- One of two parallel beams that form the boom of a small digging rover.
- Datum: foot pivot; distances along the beam in mm.
- 0 and 975: 12 mm pivot pins across the beam, in flanged bushes 14 mm outside.
- 450: a 10 mm pin across, pushed by two lift actuators of 1000 N each, one on each side.
- 480: one M6 bolt for a bracket on the front face. 868: one M6 bolt for a cross tie on the back face.
- 738: a steel stud sticks out to the right and takes 1000 N, at peak 1500 N, from another actuator, 84 mm from the beam's middle. It has an 18 mm shank and a 12 mm inner end.
- Worst bending: about 130 N m near 480.
- Abrasive dust; the machine is near its mass limit. One a year.

The beam is bent by the load, and the stud twists it and bends it sideways, so a closed section suits it: 6061-T6 box, 25 wide, 30 deep, 3 mm wall. At the bolt hole at 480 about 1600 mm³ of section modulus is left, so 130 N m gives 81 MPa. At the actuator's peak, the stud's twist of at most 126 N m adds about 35 MPa of shear.

It is sawn to 1007 mm, 16 mm past each pivot, and drilled in a jig. The bush seats are reamed to 14 mm through both walls in line, with a small lead-in for pressing.

At 738 the outer wall is reamed to 18 mm and the inner one to 12. The stud's thick part bears in the outer wall, and its shoulder lets a nut pull it against the inner one.

Each M6 hole is 10.2 mm on the side of the bolted-on piece and 6.6 mm opposite, for a sleeve that keeps the box from crushing.

The part in FreeCAD (millimetres):

```python
"""Right boom tube. x runs along it from the foot pivot; its back face is up (+z), its front face down, and its right side toward -y."""

import FreeCAD as App
import Part
from FreeCAD import Vector

CLEAR = {3: 3.4, 4: 4.5, 5: 5.5, 6: 6.6, 8: 9, 10: 11}  # clearance holes, ISO 273 medium
LEAD_IN = 0.4  # chamfer of bores, spigots and shaft ends
PIVOT = 12
BUSH_SEAT = 14
PIN_HOLE = 10.2
TUBE, WALL = 25, 3  # square frame tube
ARM_DEEP = 30  # boom and stick tubes are 25 wide and 30 deep
HALF = TUBE / 2
CRUSH_SEAT = 10.2
BOOM_LONG = 975
ARM_END = 16
LIFT_AT = 450
YOKE_BOLT = 30
BOOM_TIE_AT = 868
STUD_AT = 738
STUD_SEAT = 18
UP, DOWN, LEFT, RIGHT = Vector(0, 0, 1), Vector(0, 0, -1), Vector(0, 1, 0), Vector(0, -1, 0)


def bore(mouth, wall, d, lead_in=0):
    """A cutter that opens one wall from its outer face, which looks the given way."""
    inward = wall * -1
    cutter = Part.makeCylinder(d / 2, WALL + 1, mouth, inward)
    if lead_in:
        cutter = cutter.fuse(Part.makeCone(d / 2 + lead_in, d / 2, lead_in, mouth, inward))
    return cutter


def tube(start, end, bolted=(), across=(), deep=TUBE, wide=TUBE):
    """A length of box section along x. bolted: see BOOM_BOLTS. across: other holes (x, diameter) along y. Bush seats get a lead-in."""
    long = end - start
    bar = Part.makeBox(long, wide, deep, Vector(start, -wide / 2, -deep / 2))
    bar = bar.cut(Part.makeBox(long + 2, wide - 2 * WALL, deep - 2 * WALL, Vector(start - 1, WALL - wide / 2, WALL - deep / 2)))
    for x, wall in bolted:
        mouth = Vector(x, wall.y * wide / 2, wall.z * deep / 2)
        bar = bar.cut(bore(mouth, wall, CRUSH_SEAT))
        bar = bar.cut(Part.makeCylinder(CLEAR[6] / 2, max(deep, wide) + 1, mouth, wall * -1))
    for x, d in across:
        for wall in (RIGHT, LEFT):
            lead_in = LEAD_IN if d in (BUSH_SEAT, PIVOT) else 0
            bar = bar.cut(bore(Vector(x, wall.y * wide / 2, 0), wall, d, lead_in))
    return bar


# each M6 bolt through a box section: its station, and the wall that is opened for its crush tube, which faces the piece that is bolted on
BOOM_BOLTS = [(LIFT_AT + YOKE_BOLT, DOWN), (BOOM_TIE_AT, UP)]
outward = RIGHT

across = [(0, BUSH_SEAT), (LIFT_AT, PIN_HOLE), (STUD_AT, PIVOT), (BOOM_LONG, BUSH_SEAT)]
boom = tube(-ARM_END, BOOM_LONG + ARM_END, BOOM_BOLTS, across=across, deep=ARM_DEEP)
boom = boom.cut(bore(Vector(STUD_AT, outward.y * HALF, 0), outward, STUD_SEAT, LEAD_IN))

result = boom.removeSplitter()
Part.show(result)
```
